Two of these rods keep the tool of an air cylinder straight while it moves 50 mm, which makes 4,000 a year.

Measure from the end that sits in the yoke. The yoke has a 10 H7 seat, 2 mm deep, and an M5 screw that reaches 9.2 mm into the rod. The rod runs in two ball bushes for 10 mm shafts, with a rubber lip seal at every bush end. With the yoke fully out, the front bush's centre is at 67 mm and the rearmost lip at 105.2 mm. That lip must stay on the full diameter. The rod is pushed into the bushes from the front, through all the lips. Behind the bushes there is free space.

One rod may have to carry 50 N sideways at the tool's face, 8 mm ahead of the datum. Dust and damp wiping reach the exposed length.

Balls rolling on the rod would dent soft steel, so it is cut from bought shafting, hardened, ground to h6 and hard chromed. Only the ends need work.

The load bends the rod to 50 × 75 / 98 = 38 MPa at the front bush, so the bush's 10 mm size is ample.

The length is 109 mm. The rear end tapers over its last 1.5 mm, which spreads the seal lips open instead of cutting them. The full diameter therefore ends at 107.5 mm, 2.3 mm beyond the rearmost lip with the yoke out.

At the yoke end the rod is turned to 9.95 mm for 2.5 mm. That leaves 0.05 mm of play in the H7 seat, so the rod can line up with its bushes before the screw is tightened. The turned end is slightly longer than the seat is deep, so the end face always reaches the floor. The M5 thread is 11 mm deep in a hole of 13.5 mm, enough for the screw's 9.2 mm.

CAD program (FreeCAD, mm):

```python
"""Guide rod. z runs from the tapered rear end to the end in the yoke, the brief's datum, at z = GUIDE_L."""

import math
import FreeCAD as App
import Part
from FreeCAD import Vector

CORE = {3: 2.5, 4: 3.3, 5: 4.2, 6: 5, 8: 6.8}  # tap drills
DRILL_ANGLE = 140
SINK = 0.25  # countersinks stand this far beyond a thread
LEAD = 0.3  # lead-in of seats and spigots
BODY_L = 88
GUIDE_D, GUIDE_PLAY, GUIDE_OUT, GUIDE_EDGE, GUIDE_TAPER = 10, 0.01, 17, 0.6, 1.5
GUIDE_END_D, GUIDE_THREAD, GUIDE_DRILL = 9.95, 11, 13.5  # the end in the yoke
YOKE_GAP = 2
YOKE_Y = BODY_L + YOKE_GAP
YOKE_SEAT = 2
GUIDE_L = GUIDE_OUT + YOKE_Y + YOKE_SEAT
GUIDE_END_L = YOKE_SEAT + 0.5


def turned(profile):
    """Stacks cylinders and cones about z through a profile, given as (diameter, z) from the bottom up."""
    parts = []
    for (d1, z1), (d2, z2) in zip(profile, profile[1:]):
        if z1 == z2:
            continue
        if d1 == d2:
            parts.append(Part.makeCylinder(d1 / 2, z2 - z1, Vector(0, 0, z1)))
        else:
            parts.append(Part.makeCone(d1 / 2, d2 / 2, z2 - z1, Vector(0, 0, z1)))
    return parts[0].multiFuse(parts[1:]).removeSplitter()


def point_of(d):
    """Height of a drill's point."""
    return d / 2 / math.tan(math.radians(DRILL_ANGLE / 2))


def tapped(m, thread, drill):
    """A countersunk blind thread down from z = 0, with its tap drill's hole."""
    return turned([(0, -drill - point_of(CORE[m])), (CORE[m], -drill), (CORE[m], -thread),
                   (m, -thread), (m, -SINK), (m + 2 * SINK, 0)])


d, thread = GUIDE_D - GUIDE_PLAY, tapped(5, GUIDE_THREAD, GUIDE_DRILL)
bar = turned([(d - 2 * GUIDE_EDGE, 0), (d, GUIDE_TAPER), (d, GUIDE_L - GUIDE_END_L), (GUIDE_END_D, GUIDE_L - GUIDE_END_L),
              (GUIDE_END_D, GUIDE_L - LEAD), (GUIDE_END_D - 2 * LEAD, GUIDE_L)])
rod = bar.cut(thread.translated(Vector(0, 0, GUIDE_L)))

result = rod
Part.show(result)
```
